Behind a 6 mm chassis plate, a bearing has to be closed in and its holder drawn tight. Your part does both, and takes 4,700 N of thrust each way.

Datum: the plate's rear face, with forward positive. The plate's bore is 52 mm. The holder in it ends at 0.5, has a 32 mm bore, and offers four M5 threads on a 41.5 mm circle. The bearing's outer ring starts at 4, and a shim of about 0.5 mm goes before it. A lock nut 21 mm across turns on the axis and reaches back to −3.6.

A pulley turns round the whole place. Its rim has a 68 mm bore, and screw bosses inside it pass at −8.1, right behind the M5 screws. The air is damp. We build 2,000 drives a year.

The pulley's bosses leave 8.1 mm behind the plate. A 6 mm flange with M5 cap heads on it would reach 11 mm and be hit, so the screws are countersunk flush.

The flange is 60 mm across. That leaves 4 mm to the turning rim and a land from 52 to 59.4 mm on the plate: about 650 mm², or 7 MPa at full thrust. Each screw carries 1,175 N.

A spigot of 31.95 mm enters the holder's bore for centring and ends at 3.5 mm. The shim fills the last 0.5 mm, and its thickness is picked so that the flange clamps the plate and nips the bearing at the same time. The 26 mm bore clears the lock nut by 2.5 mm all round.

It is turned from 6061. Spigot, clamping face and bore are cut in one chucking, so the pressing faces run true.

CAD program (FreeCAD, mm):

```python
"""Bearing flange. z = 0 is its own rear face, 6 mm behind the plate's rear face, and z points forward; only THRUST_Z counts from the plate's front face."""

import math
import FreeCAD as App
import Part
from FreeCAD import Vector

PLATE_T = 6
CLEAR = {3: 3.4, 4: 4.5, 5: 5.5, 6: 6.6, 10: 11}  # clearance holes, ISO 273 medium
THRUST_D = 32
THRUST_Z = -2
FLANGE_D = 60
FLANGE_T = 6
FLANGE_BORE = 26
FLANGE_PCD = 41.5
BEARING_SHIM_T = 0.5  # picked in steps of 0.05, so that the flange also nips the outer ring


def around(d, count=4, start=45):
    """Even places on a bolt circle."""
    return [(d / 2 * math.cos(math.radians(start + 360 * k / count)), d / 2 * math.sin(math.radians(start + 360 * k / count))) for k in range(count)]


def half_section(*runs):
    """The half section of a round piece, from corners (diameter, z)."""
    points = [Vector(d / 2, 0, z) for run in runs for d, z in run]
    return Part.Face(Part.makePolygon(points + points[:1]))


def chamfered(d, z0, z1, c0=0.5, c1=0.5):
    """Corners of a diameter from z0 up to z1 with both edges broken; negative chamfers for a bore."""
    return [(d - 2 * c0, z0), *[(d, z0 + abs(c0))] * bool(c0), *[(d, z1 - abs(c1))] * bool(c1), (d - 2 * c1, z1)]


FLANGE_L = FLANGE_T + PLATE_T + THRUST_Z - BEARING_SHIM_T
FLANGE_OUT = [*chamfered(FLANGE_D, 0, FLANGE_T, 0.5, 0.3), *chamfered(THRUST_D - 0.05, FLANGE_T, FLANGE_L, 0, 0.5)]
FLANGE_IN = chamfered(FLANGE_BORE, 0, FLANGE_L, -0.3, -0.3)

flange = half_section(FLANGE_OUT, FLANGE_IN[::-1]).revolve(Vector(0, 0, 0), Vector(0, 0, 1), 360)
for x, y in around(FLANGE_PCD, start=0):
    flange = flange.cut(Part.makeCylinder(CLEAR[5] / 2, FLANGE_T, Vector(x, y, 0)))
    flange = flange.cut(Part.makeCone(5.6, 0, 5.6, Vector(x, y, 0)))

result = flange
Part.show(result)
```
